In the gripping hand of a training arm, a ring must stand parallel to a carriage plate with 31 mm between their faces, so that a gear can turn in the gap. Three M6 screws on a 244 mm circle join the two and need something round them to keep that distance; the gear reaches 98 mm from the centre and the ring's edge is at 136 mm. The hand pulls the ring away from the plate with up to 5.6 kN, and three of these parts are needed a year.

Each screw sees at most 1.9 kN of pull, so its tightening force, about 9 kN, keeps the joint closed. That force is what the spacer must bear. A tube 14 mm outside and 7 mm inside has 115 mm² of section, which gives 78 MPa, comfortable for 6061-T6.

The 7 mm bore slides over an M6 screw with little room to shift sideways. At a radius of 122 mm, the 14 mm outside leaves 17 mm to the gear and 7 mm to the ring's edge.

The length is the 31 mm gap itself. All three are sawn from one tube against the same stop, because unequal lengths would tilt the ring. Tumbling takes off the burrs, which would otherwise hold the faces apart.

The model, in OpenSCAD:

```openscad
// Ring spacer.

$fn = 96;

spacer_d = 14;
spacer_bore = 7;
carriage_z = 1090;
carriage_t = 15;
ring_bearing_z = 1136;

eps = 0.01;

module tube(d, wall, length) {
    difference() {
        cylinder(d = d, h = length);
        translate([0, 0, -eps])
            cylinder(d = d - 2 * wall, h = length + 2 * eps);
    }
}

module spacer(length) {
    tube(spacer_d, (spacer_d - spacer_bore) / 2, length);
}

spacer(ring_bearing_z - carriage_z - carriage_t);
```
